A soldering robot dips its hot tip into a small box, where an air jet blows off the old solder. This is the box's lower part. Datum: middle of the width, front face, underside of the 1.5 mm foot plate it is welded to.

- Hood: closes the top and the left side, 45 mm wide inside and 138 long. M3 screws at 20 and 118 from the front: left side 10 up, right side 80 up.
- Jet holder on the front: two M3 at x ±4.5, 51 up.
- Tip and wire needle need a way 30 wide through the front, from 60 up.
- Tray: stands on a welded-in shelf 23.5 up, draws out to the rear, and must not slide out by itself. Its tall back reaches 82.5 up, closes the rear and takes the jet.
- A 4 mm air tube runs front to rear at x −12, 16 up, in grommets for 7 mm holes.
- Hot solder and flux inside.
- 200 a year.

Hot solder and welded neighbours ask for steel. I use 1.5 mm DC01, laser-cut as one cross-shaped blank and folded four times, then powder coated after welding.

The four sides differ, because each has its own job. The front is tall, for the jet holder, with a notch 32 mm wide from 56 up for the tip and needle. The right wall is tall too. The left is only a flange that ends 15 mm up, since the hood brings that wall; with the hood off, the box is open from above and from the left for cleaning. The rear is a sill that ends 27 up, 3.5 above the shelf, so the tray stays in until it is lifted over.

The floor is cut back at the corners so that the folds don't tear into each other. Holes of 4.2 mm take M3 clinch nuts, as the sheet is too thin for threads. One 7 mm hole in front and one in the sill pass the air tube under the shelf.

The right wall is longer than its bend. The bend runs only from 6 to 132 mm behind the front face, to keep clear of the other folds. A wall of that length would leave an upright slot 4.5 mm wide at each end, and the jet could throw hot solder out there. From 6 mm up, the wall therefore reaches from 2.5 to 135.5, so that 1 mm is left to the front and to the sill; it is folded last.

The tray, which this model lacks, must change, and I ask that of its designer. Its back is 37.5 mm wide in an opening of 43.5, which leaves 3 mm open on each side above the sill, and the jet blows that way. From 27 mm up, the back must be as wide as the tray itself, 42.5; that leaves 0.5 to the right wall and 0.5 to the hood, and the tray still draws out.

CAD program (FreeCAD, mm):

```python
"""Cleaner body."""

import math
import FreeCAD as App
import Part
from FreeCAD import Vector


def grid(us, vs):
    return [(u, v) for u in us for v in vs]


def both(half):
    return (-half, half)


RIGHT, LEFT, BACK, FRONT = (1, 0, 0), (-1, 0, 0), (0, 1, 0), (0, -1, 0)
CLINCH = {3: (4.2, 6.3, 1.5), 4: (5.4, 7.9, 2)}  # self-clinching nuts: hole, body, height
SHEET = 1.5
CLEANER_HALF = 24
CLEANER_D = 138
CLEANER_H = 90
CLEANER_MOUTH = 16
HOOD_LAP = 15
HOOD_SCREW_YS = (20, 118)
JET_Z = 51
JET_SCREW_XS = both(4.5)
TUBE_WAY, TRAY_Z, TRAY_SILL = (-12, 16), 23.5, 3.5  # the air tube runs under a shelf; on that the tray stands behind a sill


def spots(side, level, points):
    """Places on the face that looks to `side`; a point gives the two other coordinates in the order x, y, z."""
    return [Vector(level, u, v) if side[0] else Vector(u, level, v) if side[1] else Vector(u, v, level) for u, v in points]


def outline(side, level, corners):
    """A face square to `side` through corners (u, v, radius)."""
    points = spots(side, level, [c[:2] for c in corners])
    bends = []
    for i, p in enumerate(points):
        radius = corners[i][2]
        if not radius:
            bends.append([p])
            continue
        a = (points[i - 1] - p).normalize()
        b = (points[(i + 1) % len(points)] - p).normalize()
        half = a.getAngle(b) / 2
        start = p + a * (radius / math.tan(half))
        middle = p + (a + b).normalize() * (radius / math.sin(half) - radius)
        end = p + b * (radius / math.tan(half))
        bends.append([start, middle, end])
    edges = []
    for bend, after in zip(bends, bends[1:] + bends[:1]):
        if len(bend) == 3:
            edges.append(Part.Arc(*bend).toShape())
        edges.append(Part.LineSegment(bend[-1], after[0]).toShape())
    return Part.Face(Part.Wire(edges))


def oblong(us, vs, radius=0):
    return [(us[0], vs[0], radius), (us[1], vs[0], radius), (us[1], vs[1], radius), (us[0], vs[1], radius)]


def folded(line, t):
    """The section of a sheet that lies to the left of `line`, bent at an inside radius of one thickness."""
    ways = [math.atan2(b[1] - a[1], b[0] - a[0]) for a, b in zip(line, line[1:])]
    near, far = [], []
    for (u, v), before, after in zip(line, ways[:1] + ways, ways + ways[-1:]):
        turn = (after - before + math.pi) % math.tau - math.pi
        reach, normal = t / math.cos(turn / 2), before + turn / 2 + math.pi / 2
        radii = (0, 0) if abs(turn) < 1e-9 else (2 * t, t) if turn > 0 else (t, 2 * t)
        near.append((u, v, radii[0]))
        far.append((u + reach * math.cos(normal), v + reach * math.sin(normal), radii[1]))
    return near + far[::-1]


def prism(way, section, span):
    """Extrudes a list of corners along `way`."""
    return outline(way, min(span), section).extrude(Vector(*way) * abs(span[1] - span[0]))


def block(xs, ys, zs):
    return Part.makeBox(*(abs(b - a) for a, b in (xs, ys, zs)), Vector(min(xs), min(ys), min(zs)))


def holes(side, level, points, d, depth):
    return [Part.makeCylinder(d / 2, depth, p, Vector(*side) * -1) for p in spots(side, level, points)]


def hood_screws():
    """Hood and body each give one long wall, which is screwed to the other's short flange."""
    return (LEFT, grid(HOOD_SCREW_YS, [10])), (RIGHT, grid(HOOD_SCREW_YS, [CLEANER_H - 10]))


inside, top = CLEANER_HALF - SHEET, CLEANER_H - SHEET - 1

part = prism(RIGHT, folded([(0, top), (0, SHEET), (CLEANER_D, SHEET), (CLEANER_D, TRAY_Z + TRAY_SILL)], SHEET), both(inside - 0.5))
for s in (-1, 1):
    part = part.cut(block((s * (inside - 4), s * inside), (4, CLEANER_D - 4), (0, 4)))  # bend reliefs
walls = prism(BACK, folded([(-inside, HOOD_LAP), (-inside, SHEET), (inside, SHEET), (inside, top - 1)], SHEET), (6, CLEANER_D - 6))
part = part.fuse(walls).removeSplitter()
# above its bend the right wall reaches to 1 from front and sill, to keep the solder in
part = part.fuse(block((inside - SHEET, inside), (SHEET + 1, CLEANER_D - SHEET - 1), (6, top - 1))).removeSplitter()

cuts = [prism(BACK, oblong(both(CLEANER_MOUTH), (JET_Z + 5, CLEANER_H + 5), 2), (0, SHEET))]
for side, points in hood_screws():
    cuts += holes(side, side[0] * inside, points, CLINCH[3][0], SHEET)
cuts += holes(FRONT, 0, grid(JET_SCREW_XS, [JET_Z]), CLINCH[3][0], SHEET)
cuts += holes(FRONT, 0, [TUBE_WAY], 7, CLEANER_D)  # the air tube runs through, under the shelf
for tool in cuts:
    part = part.cut(tool)

result = part.removeSplitter()
Part.show(result)
```
